The door closes the cell bay in the back of a toy robot. Coordinates: x across from the middle, y above the floor, z rearward from the body's middle plane.

- Recess: x ±23.85, y 50.95 to 110.15 at z 26, widening rearward by 0.55° a side. Its ledge lies 2.05 mm under the back's curved skin.
- The back's raised ornament must run on across the door.
- Above: two pockets at x ±7.4 with their roof at z 25.15, where they are 5.3 mm wide and reach y 111.1. Notches as wide, down to z 22.8, lead to them through the ledge.
- Below: a recess 10.2 mm wide down to y 41.9, with its floor at z 19.6 and an M2.5 nut behind it at x 0, y 46.
- Three AA cells, 23 g each, stand upright at x 0 and ±14.7. Their backs reach z 25.5 at most. They must stay on their contacts in a fall.
- It opens only with a tool, and no loose screw may result.
- 200,000 a year.

A child mustn't open the door, and a parent mustn't lose its screw. Two hooks, 4.6 mm wide, reach 1 mm past the top edge into the pockets, so a single screw at the bottom is enough. It passes a tab 8.4 mm wide. The hole is 2.1 mm, for a screw necked to 1.7 mm behind its M2.5 thread. The thread is driven through the tab once and can't fall back out.

The tab's root is sized for a fall: its upright meets the door's lower edge over a height of 2.4 mm, 8.2 mm wide. In a fall that stops the toy at 200 times gravity, the cells press on the door with 135 N. Half of that pulls on the upright, 0.8 mm off the root, and bends it with 7 MPa; ABS yields at about 40. With its top 1.5 mm lower, the upright would have a root only 0.9 mm high, which would see 49 MPa. So the top lies at z 29.7 at y 49.9 and z 30.3 at y 51.4, which is still about 1 mm below the ornament's face.

The door is injection moulded in ABS, with the ornament moulded in. Its wall is 1.6 mm, which leaves 0.45 mm above the ledge, so the door doesn't rock on it. The gap round the edge is 0.25 mm at z 26. The door's edge leans 0.55° the other way from the recess, so the gap opens rearward. Two ribs across the inside end at z 25.7. That is 0.2 mm off the thickest cell: close enough to hold the cells on their contacts, without pressing on them.

The model, in build123d:

```python
"""Battery door."""

import math
from functools import cache
from typing import NamedTuple
from build123d import *

class Form(NamedTuple):
    """An egg-shaped skin. The powers say how full it is: 2 is an ellipse, more is squarer."""

    half: float  # half its width
    deep: float  # from the seam to its crown
    waist: float  # the y at which it is widest
    up: float  # from there to its top
    down: float  # and to its bottom
    power_up: float
    power_down: float
    power_across: float

    def grown(self, by):
        return self._replace(half=self.half + by, deep=self.deep + by, up=self.up + by, down=self.down + by)

    def end(self, rise):
        return (self.up, self.power_up) if rise > 0 else (self.down, self.power_down)

    def point(self, ray):
        """Where a ray from its middle meets it."""
        (length, m), n = self.end(ray.Y), self.power_across
        level = (abs(ray.X / self.half) ** n + abs(ray.Z / self.deep) ** n) ** (m / n) + abs(ray.Y / length) ** m
        return Vector(0, self.waist, 0) + ray * level ** (-1 / m)

    def height(self, x, y):
        """How far it stands from the seam at x, y."""
        (length, m), n = self.end(y - self.waist), self.power_across
        girth = max(1 - abs((y - self.waist) / length) ** m, 0) ** (n / m)
        return self.deep * max(girth - abs(x / self.half) ** n, 0) ** (1 / n)


WALL = 2.2
THIN = 1.6
DRAFT, SHUT_OFF = 0.7, 3  # the second for the edges of windows, where core and cavity shut on each other
FILLET = 0.75
TORSO = Form(40, 34.5, 74, 63, 37.5, 2, 2.4, 2.5)
DECK = 112.5
NECK_HALF, NECK_DEEP, NECK_FLANGE, NECK_GROOVE = 15, 12, 2, DECK + 0.3 + WALL * 0.8
DOOR_HALF = 23.6
DOOR_LOW = 51.2
DOOR_HIGH = 109.9
DOOR_LEVEL = 26  # the z at which door and recess have these sizes
HOOK_X, HOOK_WIDE, HOOK_TOP = 7.4, 4.6, 25
TAB_HALF, TAB_LOW, TAB_SEAT, DOOR_SCREW_Y = 4.2, 42.3, 19.6, 46
STRAP_EDGE, STRAP_LIFT = [(5.4, 93.8, 0.6, 0), (5.4, 116, 0.5, 0)], 2.4
RING_Y, RING_OUT, RING_IN, RING_LIFT, DOME_R, DOME_LIFT = 86.9, 12, 8.3, 1.1, 16, 2.3
WING_EDGE, WING_LIFT = [(11.8, 99.6, 0.8, 0), (17.5, 95, 0.7, 0), (24.3, 85.4, 0.9, -0.9), (25.2, 75.8, 0.9, -0.3), (28.9, 75, 0.7, 0), (33.2, 71.2, 0.7, 0), (33.3, 74.3, 0.4, 0), (35.8, 82.4, 0.4, 0), (23.8, 98.8, 1.6, 0.5)], 1.7
APRON_EDGE, APRON_LIFT = [(23, 48.4, 0.8, 0.4), (32.4, 52.8, 0.8, 0.3), (32.6, 62.6, 0.4, 0), (23.6, 58.4, 0.9, -0.4), (11.4, 73.6, 0.9, 0.3), (7.5, 75.1, 0.9, 0.3)], 1.4
PIPES = [((19.9, 92.8), (6.6, 73.9), 4.8, 4), ((24.2, 84.4), (13.8, 68.8), 4.0, 4), ((26.9, 74.3), (18.8, 63.4), 3.6, 3)]  # from, to, across, links
DOOR_SCREW_HOLE = 2.1
TAB_THICK = 1.5
TAB_RING = 5.4
BAY_FLOOR = 11
BAY_LOW = 52.8
BAY_HIGH = 107.8
SHOULDER_X = 39.7
SHOULDER_Z = 99.8
SHOULDER_TILT = 5
ROOT_D = 21
HUB_D = 10
HUB_WALL = 3.6
FACE_CONE = 2


def sin(degrees):
    return math.sin(math.radians(degrees))


def cos(degrees):
    return math.cos(math.radians(degrees))


def tan(degrees):
    return math.tan(math.radians(degrees))


@cache
def skin(form):
    """The half of a form that lies above its seam."""
    steps = [1.1 * (k / 13 - 1) for k in range(27)]
    net = [[form.point(Vector(2 * s, 2 * t, 1 - s * s - t * t)) for s in steps] for t in steps]
    sheet = Face.make_surface_from_array_of_points(net, tol=0.004, min_deg=3, max_deg=3)
    slab = Solid.make_box(200, 200, 80, Plane((-100, form.waist - 100, 0)))
    return min(slab.split(sheet, Keep.ALL), key=lambda half: half.volume)


def pair(shape):
    return [shape, shape.mirror(Plane.YZ)]


def capped(shape, r):
    """A block, post or slot with its upper end and its upright corners rounded."""
    foot = shape.bounding_box().min.Z
    with BuildPart() as cap:
        add(shape)
        fillet([edge for edge in cap.edges() if edge.center().Z > foot + 0.1], r)
    return cap.part


def inset(points, by):
    """An anticlockwise polygon with each edge moved inward: by one amount, or by one for each arriving edge."""
    by = by if isinstance(by, list) else [by] * len(points)
    points, moved = [Vector(p[0], p[1]) for p in points], []
    for k, here in enumerate(points):
        after = (k + 1) % len(points)
        a, b = (here - points[k - 1]).normalized(), (points[after] - here).normalized()
        corner = here + (b * by[k] - a * by[after]) / a.cross(b).Z
        moved.append((corner.X, corner.Y))
    return moved


def block(x0, x1, y0, y1, z0, z1, draft=DRAFT, r=0):
    """A rectangle at z0 with corners of radius r, drawn to z1; it narrows by the draft on the way."""
    ends = []
    for z, less in ((z0, 0), (z1, abs(z1 - z0) * tan(draft))):
        with BuildSketch(Plane(((x0 + x1) / 2, (y0 + y1) / 2, z))) as section:
            wide, high = abs(x1 - x0) - 2 * less, abs(y1 - y0) - 2 * less
            RectangleRounded(wide, high, r - less) if r else Rectangle(wide, high)
        ends.append(section.sketch.wire())
    return Solid.make_loft(ends, ruled=True)


def post(x, y, d, z0, z1, draft=DRAFT):
    """A circle at z0, drawn to z1; it narrows by the draft on the way."""
    base, high = Plane((x, y, z0), x_dir=(0, 1, 0), z_dir=(0, 0, z1 - z0)), abs(z1 - z0)
    return Solid.make_cone(d / 2, d / 2 - high * tan(draft), high, base) if draft else Solid.make_cylinder(d / 2, high, base)


def turned(profile, origin=(0, 0, 0), along=(0, 0, 1), seam_way=None):
    """A profile of (distance along the axis, radius), turned about that axis."""
    along = Vector(along).normalized()
    out = Vector(seam_way or ((0, 1, 0) if abs(along.Z) > 0.95 else (0, 0, -1)))
    out = (out - along * out.dot(along)).normalized()
    outline = Wire.make_polygon([Vector(origin) + along * a + out * r for a, r in profile])
    return Solid.revolve(Face(outline), 360, Axis(origin, along))


def ball(centre, r, poles=(0, 0, 1)):
    return Solid.make_sphere(r, Plane(centre, z_dir=poles))


def both_sides(half, top=(0.5, 0)):
    """A symmetric outline from its right half; top is the bevel and bow of the edge across its upper end."""
    arriving = [row[2:] for row in half[1:]] + [top]
    left = [(-x, y, *edge) for (x, y, *_), edge in zip(half, arriving)][::-1]
    return half[1:] + left if half[0][0] == 0 else half + left


def bevelled(edge):
    """The corners at foot and face of a plate with that outline."""
    face = inset(edge, [row[2] for row in edge])
    return [(x, y, *corner, bow) for (x, y, _, bow), corner in zip(edge, face)]


def plate(base, top, corners, less=0):
    """A raised plate on the form base, with its face on the form top and bevels between. With less: the hollow under it."""
    top = top.grown(-less) if less else top
    foot, face = inset([c[:2] for c in corners], less), inset([c[2:4] for c in corners], less)

    def along(outline, k):
        a, b = Vector(outline[k - 1]), Vector(outline[k])
        out = Vector((b - a).Y, -(b - a).X).normalized() * corners[k][4]
        return [a + (b - a) * t + out * 4 * t * (1 - t) for t in (0, 0.25, 0.5, 0.75, 1)]

    levels = [[], [], [], []]
    for k in range(len(corners)):
        low = [Vector(p.X, p.Y, base.grown(0.3 - less).height(p.X, p.Y) - 0.5) for p in along(foot, k)]
        high = [Vector(p.X, p.Y, max(top.grown(0.15).height(p.X, p.Y), q.Z + 1)) for p, q in zip(along(face, k), low)]
        under = [Vector(p.X, p.Y, -8) for p in along(inset(foot, -0.12), k)]
        over = [Vector(p.X, p.Y, top.deep + 3) for p in along(inset(face, 0.12), k)]
        for level, points in zip(levels, (under, low, high, over)):
            level.append(Edge.make_spline(points, parameters=list(range(5))))
    with BuildPart() as raised:
        add(skin(top))
        add(Solid.make_loft([Wire(level) for level in levels], ruled=True), mode=Mode.INTERSECT)
    return raised.part


def relief(base, lift, edge):
    return plate(base, base.grown(lift), bevelled(edge))


SHOULDER_AT, SHOULDER_WAY = (SHOULDER_X, SHOULDER_Z, 0), (cos(SHOULDER_TILT), sin(SHOULDER_TILT), 0)
BAY_MIDDLE = (BAY_LOW + BAY_HIGH) / 2


def coned(at, r, way):
    """How far along the shoulder's axis a face lies at radius r. Such faces are slightly coned, for draft."""
    return at + way * (r - HUB_D / 2) * tan(FACE_CONE)


def shoulder_boss(less):
    r, end = ROOT_D / 2 - less, -0.1 - less * HUB_WALL / WALL
    with BuildPart() as boss:
        add(turned([(-12, 0), (-12, r), (coned(end, r, -1), r), (coned(end, 0, -1), 0)], SHOULDER_AT, SHOULDER_WAY))
        if less == WALL:
            fillet(boss.edges().filter_by(GeomType.CIRCLE).sort_by(Axis.X)[-1], FILLET)
    return boss.part


def over_deck(less):
    return block(-50, 50, DECK - less, 150, 0, 40, -DRAFT)


def neck(less):
    """With less: the way through it."""
    wall = less * THIN / WALL
    tube = block(-NECK_HALF + wall, NECK_HALF - wall, DECK - 4 - less / 2, NECK_GROOVE + THIN + 2 * less, -1, NECK_DEEP - wall, SHUT_OFF)
    return capped(tube, FILLET) if less else tube


@cache
def torso_body(less):
    """Half a torso without its surface relief: shell, shoulder bosses and neck. With less: the room inside."""
    with BuildPart() as torso:
        add(skin(TORSO.grown(-less)))
        add(over_deck(less), mode=Mode.SUBTRACT)
        add(pair(shoulder_boss(less)))
        add(neck(less))
        if not less:
            add(block(-NECK_HALF - NECK_FLANGE, NECK_HALF + NECK_FLANGE, NECK_GROOVE + 0.05, NECK_GROOVE + THIN + 0.3, 0, NECK_DEEP + NECK_FLANGE))
        add(block(-60, 60, 20, 150, 0, -20, 0), mode=Mode.SUBTRACT)
        if not less:  # the roots of the neck's groove
            in_groove = torso.edges().filter_by_position(Axis.Y, DECK - 0.5, NECK_GROOVE + 0.5).filter_by_position(Axis.Z, 1, NECK_DEEP + 0.1)
            fillet([edge for edge in in_groove if abs(edge.center().X) < NECK_HALF and edge.length > 5], FILLET)
    return torso.part


def pipe(start, end, d, links):
    """A jointed pipe, half sunk into the back."""
    sunk = TORSO.grown(-0.25)
    a, b = (Vector(x, y, sunk.height(x, y)) for x, y in (start, end))
    step, r = (b - a).length / links, d / 2
    profile = [(-1.2, 0)] + [p for k in range(links) for p in ((k * step, r - 0.45), (k * step + 0.4, r), ((k + 1) * step - 0.4, r))] + [(links * step, r - 0.45), (links * step, 0)]
    return turned(profile, a, b - a)


@cache
def back_relief():
    """The back with its strap, ring, wings, pipes and apron, which run across door and torso alike."""
    with BuildPart() as ring:
        add(turned([(30, RING_IN - 1), (38, RING_IN + 0.6), (38, RING_OUT - 0.8), (30, RING_OUT + 0.8)], (0, RING_Y, 0)))
        add(skin(TORSO.grown(RING_LIFT)), mode=Mode.INTERSECT)
    with BuildPart() as dome:
        add(ball((0, RING_Y - 1.6, TORSO.height(0, RING_Y) + DOME_LIFT - DOME_R), DOME_R, (1, 0, 0)))
        add(post(0, RING_Y, 2 * RING_IN + 1, 30, 40), mode=Mode.INTERSECT)
    with BuildPart() as strap:
        add(relief(TORSO, STRAP_LIFT, both_sides(STRAP_EDGE)))
        add(block(-20, 20, DECK - 0.05, 150, 0, 40, -DRAFT), mode=Mode.SUBTRACT)
    with BuildPart() as back:
        add(torso_body(0))
        add([ring.part, relief(TORSO, APRON_LIFT, both_sides(APRON_EDGE, (0.9, 0)))] + pair(relief(TORSO, WING_LIFT, WING_EDGE)))
        add(dome.part)
        add(strap.part)
        add([one for row in PIPES for one in pair(pipe(*row))])
    return back.part


def door_outline(wider, draft):
    """Door or recess, as a prism through the back."""
    z0 = 18
    wider += (DOOR_LEVEL - z0) * tan(draft)
    return block(-DOOR_HALF - wider, DOOR_HALF + wider, DOOR_LOW - wider, DOOR_HIGH + wider, z0, 42, draft, 1.4 + wider)


def door_hooks():
    """Two hooks reach under the torso's edge.."""
    x0, x1 = HOOK_X - HOOK_WIDE / 2, HOOK_X + HOOK_WIDE / 2
    stem = block(x0, x1, DOOR_HIGH - 1.6, DOOR_HIGH + 1, HOOK_TOP - 0.5, 32, 0) & skin(TORSO.grown(-THIN / 2)) & door_outline(0, 0.55)
    return pair(block(x0, x1, DOOR_HIGH - 1.6, DOOR_HIGH + 1.05, HOOK_TOP - 1.4, HOOK_TOP, 0)) + pair(stem)


with BuildPart() as door:
    add(back_relief())
    add(door_outline(0, 0.55), mode=Mode.INTERSECT)
    add(skin(TORSO.grown(-THIN)), mode=Mode.SUBTRACT)
    add(door_hooks())
    add([block(-17.5, 17.5, y - 0.7, y + 0.7, 34, BAY_FLOOR + 14.7, 0.55) & skin(TORSO.grown(-THIN / 2)) for y in (BAY_MIDDLE - 17, BAY_MIDDLE + 17)])  # keep the cells on their contacts
    with BuildSketch(Plane.YZ):  # the tab for its screw; the upright's root is 2.4 high, to hold the cells in a fall
        Polygon((TAB_LOW - 1, TAB_SEAT), (DOOR_LOW, TAB_SEAT), (DOOR_LOW + 0.2, 30.3), (DOOR_LOW - 1.3, 29.7), (DOOR_LOW - 1.5, TAB_SEAT + TAB_THICK + 0.4), (TAB_LOW - 1, TAB_SEAT + TAB_THICK + 0.4), align=None)
    tab = extrude(amount=TAB_HALF + 1, both=True, mode=Mode.PRIVATE)
    add(tab & block(-TAB_HALF, TAB_HALF, TAB_LOW, DOOR_LOW + 3, TAB_SEAT, 31, 0.55, 1.2))
    add([post(0, DOOR_SCREW_Y, DOOR_SCREW_HOLE, TAB_SEAT - 1, TAB_SEAT + 3, 0), post(0, DOOR_SCREW_Y, TAB_RING, TAB_SEAT + TAB_THICK, TAB_SEAT + 3, -3)], mode=Mode.SUBTRACT)

result = door.part
```
